Two posts carry the hinged roof over a parked robotic mower. The roof's stays pull the posts towards each other, and this part keeps them apart.

Requirements, in mm from the midpoint between the two lower screws (x across, y rearward, z up):
- It fits between the posts' flat, upright inner faces at x ±224, which are clear from y −38 to 20.
- On each side two M6 screws come through the post, at y 0, z 0 and y 2, z 38. They stand 15 out of its face.
- The roof's hinge swings down to z 102. The charging tower reaches back to y −32.
- Each post is pulled inward with 53 N at z 235; assume that its foot gives no help.
- It stays outdoors, in sun and rain.
- One per garage, 50,000 a year.

With 53 N at each post's top the brace is squeezed and bent, so height counts more than depth. I mould it in PP as a channel 29 mm deep with 4 mm walls, closed in front and open at the back, where the nuts are put on. Six 2 mm ribs keep it square.

Its ends are 119 mm high and reach up to z 92. A post that leans inward pivots on that upper edge, so the lever is 143 mm and the moment 7.6 N m; the lower screw then pulls with only about 60 N. Towards the middle the channel narrows to 57 mm. The moment there is 53 × 0.17 = 9 N m on a section modulus of about 7,100 mm³, so 1.3 MPa, which PP bears for years. Plain PP turns brittle in the sun, so the grade must be UV-stabilised.

The end faces have no draft, because they must lie flat on the posts. Slides in the mould form them, together with the 6.6 mm screw holes.

The part in build123d (millimetres):

```python
"""Brace. x runs across, y rearward and z up; the midpoint between the two lower screws lies at (0, 611, 246)."""

import math
from build123d import *

SHELL = 4  # walls
DRAFT = 1
CORE_DRAFT = 0.6  # the channel's inside and its ribs
RIB = 2
M6_CLEAR = 6.6
POST_IN = 224
BRACE_HALF = [(118, 281, 22), (175, 219, 22), (POST_IN, 219, 0), (POST_IN, 338, 0)]
BRACE_FRONT, BRACE_BACK = 597, 626
BRACE_SCREWS = [(613, 284), (611, 246)]


def spot(axis, u, v, level):
    """A point of an outline that lies across the axis: (x, y) along z, (y, z) along x, (x, z) along y."""
    return Vector({"z": (u, v, level), "x": (level, u, v), "y": (u, level, v)}[axis])


def both(half):
    """The whole of an outline or a pattern, from its right half."""
    return [*half, *[(-p[0], *p[1:]) for p in reversed(half) if p[0]]]


def span(u0, u1, v0, v1, radius=0):
    return [(u0, v0, radius), (u1, v0, radius), (u1, v1, radius), (u0, v1, radius)]


def polar(radius, angle, centre=(0, 0)):
    return (centre[0] + radius * math.cos(math.radians(angle)), centre[1] + radius * math.sin(math.radians(angle)))


def turned(points, angle, centre=(0, 0)):
    return [(*polar(math.hypot(*p[:2]), math.degrees(math.atan2(p[1], p[0])) + angle, centre), *p[2:]) for p in points]


def slope(angle):
    return math.tan(math.radians(angle))


def inset(points, by):
    """The outline moved inward: by one distance, or by one for each side (side k leaves corner k)."""
    count = len(points)
    by = by if isinstance(by, list) else [by] * count
    corners = [Vector(*p[:2]) for p in points]
    sense = math.copysign(1, sum(corners[k - 1].cross(corners[k]).Z for k in range(count)))
    moved = []
    for k, corner in enumerate(corners):
        a, b = (corner - corners[k - 1]).normalized(), (corners[(k + 1) % count] - corner).normalized()
        bend = a.cross(b).Z * sense
        radius = points[k][2] if len(points[k]) > 2 else 0
        new = corner + (b * by[k - 1] - a * by[k]) / bend
        moved.append((new.X, new.Y, radius and max(radius - math.copysign(1, bend) * min(by[k - 1], by[k]), 0.5)))
    return moved


def outline(points, level, axis="z"):
    """The sketch of an outline with its corners rounded."""
    corners = [spot(axis, *p[:2], level) for p in points]
    turns = []
    for k, corner in enumerate(corners):
        a, b = (corners[k - 1] - corner).normalized(), (corners[(k + 1) % len(corners)] - corner).normalized()
        radius, half = points[k][2] if len(points[k]) > 2 else 0, math.acos(a.dot(b)) / 2
        reach = radius / math.tan(half)
        turns.append((corner + a * reach, corner + (a + b).normalized() * (radius / math.sin(half) - radius), corner + b * reach))
    edges = []
    for k, (start, middle, end) in enumerate(turns):
        edges.append(Edge.make_line(turns[k - 1][2], start))
        if (end - start).length > 1e-6:
            edges.append(Edge.make_three_point_arc(start, middle, end))
    return Face(Wire(edges))


def exact(face):
    """A lofted face as a true plane or cone, where it is one."""
    arcs = face.edges().filter_by(GeomType.CIRCLE)
    if face.geom_type != GeomType.BSPLINE:
        return face
    if not arcs:
        corners = [edge @ 0 for edge in face.outer_wire().order_edges()]
        warp = (corners[1] - corners[0]).cross(corners[2] - corners[0]).normalized().dot(corners[3] - corners[0])
        return Face(Wire.make_polygon(corners)) if abs(warp) < 1e-6 else face
    a, b = arcs
    if (a.arc_center - b.arc_center).cross(a.normal()).length > 1e-6 or abs(a.length / a.radius - b.length / b.radius) > 1e-6:
        return face
    ruling = Edge.make_line(a @ 0, min(b @ 0, b @ 1, key=lambda p: (p - a @ 0).length))
    return Face.revolve(ruling, math.degrees(a.length / a.radius), Axis(a.arc_center, (a @ 0 - a.arc_center).cross(a % 0)))


def tiers(rows, axis="z", mode=Mode.ADD, at=Location()):
    """Lofts straight from outline to outline; rows are (level, outline)."""
    lofted = loft([outline(points, level, axis) for level, points in rows], ruled=True, clean=False, mode=Mode.PRIVATE)
    solid = at * Solid(Shell([exact(face) for face in lofted.faces()])).fix()
    if mode != Mode.PRIVATE:
        add(solid, mode=mode)
    return solid


def block(points, start, end, draft=DRAFT, axis="z", mode=Mode.ADD, at=Location()):
    """Extrudes an outline from start to end, narrowing by the draft."""
    if draft:
        return tiers([(start, points), (end, inset(points, abs(end - start) * slope(draft)))], axis, mode, at)
    way = (at * Location(spot(axis, 0, 0, end - start))).position - at.position
    return extrude(at * outline(points, start, axis), amount=way.length, dir=way.normalized(), mode=mode)


def pegs(places, start, end, diameter, draft=CORE_DRAFT, axis="z", mode=Mode.ADD):
    """A round boss at each place, narrowing from start to end by the draft."""
    height, foot = abs(end - start), (Align.CENTER, Align.CENTER, Align.MIN)
    with Locations(*[Plane(spot(axis, *p[:2], start), z_dir=spot(axis, 0, 0, end - start)) for p in places]):
        if draft:
            Cone(diameter / 2, diameter / 2 - height * slope(draft), height, align=foot, mode=mode)
        else:
            Cylinder(diameter / 2, height, align=foot, mode=mode)


def holes(places, start, end, diameter, draft=0, axis="z"):
    pegs(places, start, end, diameter, draft, axis, Mode.SUBTRACT)


def ribs(lines, root, tip, thick=RIB, axis="z", mode=Mode.ADD):
    """A rib along each line ((u, v), (u, v)); thick at its tip, and drafted to its root."""
    blades = []
    for a, b in lines:
        length, angle = math.dist(a, b), math.degrees(math.atan2(b[1] - a[1], b[0] - a[0]))
        plan = turned(span(0, length, -thick / 2, thick / 2), angle, a)
        blades.append(block(plan, tip, root, -CORE_DRAFT, axis, Mode.PRIVATE))
    add(blades, mode=mode)


def round_off(builder, level, radius, axis=Axis.Z):
    """Rounds the edges that lie at one level."""
    fillet(builder.edges().filter_by(lambda e: all(abs((e @ t).dot(axis.direction) - level) < 0.01 for t in (0, 0.5, 1))), radius)


plan = both(BRACE_HALF)
sides = [0.6, 0.6, 0, 0.6, 0, 0.6, 0.6, 0.6]  # the ends are flat: slides form them
with BuildPart() as room:
    block(inset(plan, SHELL), BRACE_BACK + 1, BRACE_FRONT + SHELL, CORE_DRAFT, "y")
    ribs([((x, 220), (x, 350)) for x in (-190, -110, -37, 37, 110, 190)], BRACE_FRONT, BRACE_BACK - 3, RIB, "y", Mode.SUBTRACT)
with BuildPart() as brace:
    tiers([(BRACE_BACK, plan), (BRACE_FRONT, inset(plan, sides))], "y")
    round_off(brace, BRACE_FRONT, 2, Axis.Y)
    add(room.part, mode=Mode.SUBTRACT)
    for side in (1, -1):
        holes(BRACE_SCREWS, side * (POST_IN + 1), side * (POST_IN - 6), M6_CLEAR, axis="x")

result = brace.part
```
